This housing centres a deburring spindle with air. Datum: the spindle's axis and the underside of the plate above.

The plate has a 62 mm bore and seven M3 screws on a 79 mm circle. The spindle's sleeve, 40 mm in diameter, pivots 33 mm above the datum and tilts 3 degrees every way. Seven radial pistons, 21 mm below, push on it: 14 mm heads with rubber rings, 6 mm stems in 12 mm bushes that lie between radius 27 and 33, with a 13.3 mm collar from radius 31.4 outward. A ring of 90 mm bore closes their common air space from outside, from 0 to 42 mm down, on two O-rings of 86 × 2. A rubber boot with a 60 mm beaded cuff grips the lower end.

Air is 0.1 to 0.4 MPa. A key must reach set screws in the sleeve 48 and 59 mm down, both 12.9 degrees clockwise of an M3 screw, seen from above. Chips fly all round. Make 50 a year.

Everything but the pistons is round about one axis, so the body is turned from aluminium 6061-T6 bar and then drilled and reamed in a jig.

The lower end lies 124 mm under the pivot. At 3 degrees the sleeve moves 6.5 mm there, hence a bore of 40 + 13 = 53 mm. A 4 mm spigot of 61.97 mm centres the body in the plate.

Each piston hole is stepped: 12 mm for the pressed bush, 14 mm for the sealing head. The bush therefore never scratches the bore that seals. A countersink to 16 mm eases the ring in.

A groove 18 mm wide and 3 mm deep under the outer ring feeds all seven pistons, with an O-ring groove on each side. The M3 threads sit between the pistons, and their holes end 1 mm above this chamber.

The foot narrows to 60 mm with a groove for the boot's bead. Two holes with M6 threads, drawn plain at 6 mm and plugged in use with M6 × 6 set screws, admit the key.

The model, in build123d:

```python
"""Float body. Z points up along the spindle's axis; z = 0 lies 33 mm under the plate's underside."""

import math
from build123d import *

PITCH = {3: 0.5, 4: 0.7, 5: 0.8, 6: 1, 8: 1.25, 10: 1.5, 12: 1.75, 16: 2}  # ISO 261, coarse
STANDING = (Align.CENTER, Align.CENTER, Align.MIN)
CUT = Mode.SUBTRACT


def bolt_circle(pcd, count, z=0, start=0, at=Location()):
    return [at * Rot(0, 0, start + 360 * k / count) * Pos(pcd / 2, 0, z) for k in range(count)]


def closed(arcs):
    """The face inside a round of corners and arcs, each (start, middle, end), which straight lines link."""
    edges = []
    for (start, middle, end), following in zip(arcs, arcs[1:] + arcs[:1]):
        if (end - start).length > 1e-6:
            edges.append(Edge.make_three_point_arc(start, middle, end))
        if (following[0] - end).length > 1e-6:
            edges.append(Edge.make_line(end, following[0]))
    face = Face(Wire(edges))
    return face if face.normal_at().Z > 0 else -face


def outline(points):
    """The face through corners (u, v), or (u, v, radius) where they are rounded."""
    arcs = []
    for before, here, after in zip([points[-1], *points], points, [*points[1:], points[0]]):
        p, radius = Vector(*here[:2]), here[2] if len(here) > 2 else 0
        a, b = ((Vector(*q[:2]) - p).normalized() for q in (before, after))
        half = math.radians(a.get_angle(b)) / 2
        run, sag = radius / math.tan(half), radius / math.sin(half) - radius
        arcs.append((p + a * run, p + (a + b).normalized() * sag if radius else p, p + b * run))
    return closed(arcs)


def rod(d, z0, z1, at=Location(), mode=Mode.ADD):
    """A round from z0 to z1 along the z axis of one place or of several."""
    with Locations(*[place * Pos(0, 0, min(z0, z1)) for place in (at if isinstance(at, list) else [at])]):
        Cylinder(d / 2, abs(z1 - z0), align=STANDING, mode=mode)


def bore(d, z0, z1, at=Location()):
    rod(d, z0, z1, at, CUT)


def turned(profile, at=Location(), mode=Mode.ADD):
    """Revolves a profile of (diameter, z) or (diameter, z, corner radius) about the z axis of one place or of several."""
    solid = Solid.revolve(Plane.XZ * outline([(p[0] / 2, *p[1:]) for p in profile]), 360, Axis.Z)
    add([place * solid for place in (at if isinstance(at, list) else [at])], mode=mode)


def tapped(m, top, depth, at):
    """Blind threads from z = top down, with the tap drill's hole and point under them."""
    core, floor = round(m - PITCH[m], 1), top - depth - 3 * PITCH[m]
    turned([(0, top), (m, top), (m, top - depth), (core, top - depth), (core, floor), (0, floor - 0.18 * core)], at, CUT)


FLOAT_D, FLOAT_BORE, FLOAT_TOP, BAND_BORE, BAND_FROM = 96, 53, 33, 90, -9
FLOAT_PCD = 79
PISTONS = 7
PISTON_Z = 12
PISTON_D = 14
RINGS_Z = (-4, 28)
BUSH_D, BUSH_SEAT, REGISTER, REGISTER_H = 12, 31.5, 62, 4  # the bushes' hole and the radius of its step, and the spigot that centres the body in the plate
LEAD_IN_D = 16
CHAMBER = (18, 84)
BEAD_Z = -54
BEAD_D = 57.6
GROOVE = 2.65
FROM_Y = Rot(90, 0, 0)
TO_X = Rot(0, 90, 0)
PISTON_PLACES = [Pos(0, 0, PISTON_Z) * Rot(0, 0, 360 * k / PISTONS) * TO_X for k in range(PISTONS)]
FLOAT_SCREWS = bolt_circle(FLOAT_PCD, PISTONS, start=180 / PISTONS)
GRUB_SCREWS = [Pos(0, 0, z) * FROM_Y for z in (-15, -26)]


def groove(root, z, width):
    turned([(root, z), (FLOAT_D, z), (FLOAT_D, z + width), (root, z + width)], mode=CUT)


def on_bush_seat(d):
    """The step that a bush is pressed against is the drill's cone."""
    return BUSH_SEAT - (PISTON_D - 0.5 - d) / 2 / math.tan(math.radians(59))


land, spigot, top, floor = BAND_BORE - 0.06, REGISTER - 0.03, FLOAT_TOP + REGISTER_H, CHAMBER[1] / 2
with BuildPart() as part:
    turned([(FLOAT_BORE, -58), (60, -58), (60, -50), (76, -50), (FLOAT_D, -32), (FLOAT_D, BAND_FROM), (land, BAND_FROM), (land, FLOAT_TOP - 1), (land - 1, FLOAT_TOP),
            (spigot, FLOAT_TOP), (spigot, top - 0.5), (spigot - 1, top), (FLOAT_BORE, top)])
    for z, width, root in ((RINGS_Z[0], GROOVE, 86.8), (RINGS_Z[1], GROOVE, 86.8), (PISTON_Z, *CHAMBER), (BEAD_Z, GROOVE, BEAD_D)):  # two O-rings, the air chamber and the boot's bead
        groove(root, z - width / 2, width)
    turned([(0, 20), (BUSH_D, 20), (BUSH_D, on_bush_seat(BUSH_D)), (PISTON_D - 0.5, BUSH_SEAT), (PISTON_D, BUSH_SEAT),
            (PISTON_D, floor - (LEAD_IN_D - PISTON_D) / 2), (LEAD_IN_D, floor), (LEAD_IN_D, FLOAT_D / 2), (0, FLOAT_D / 2)], PISTON_PLACES, CUT)
    bore(6, 20, FLOAT_D / 2, GRUB_SCREWS)  # plugged holes through which a key frees the spindle
    tapped(3, FLOAT_TOP, 9, FLOAT_SCREWS)

result = part.part
```
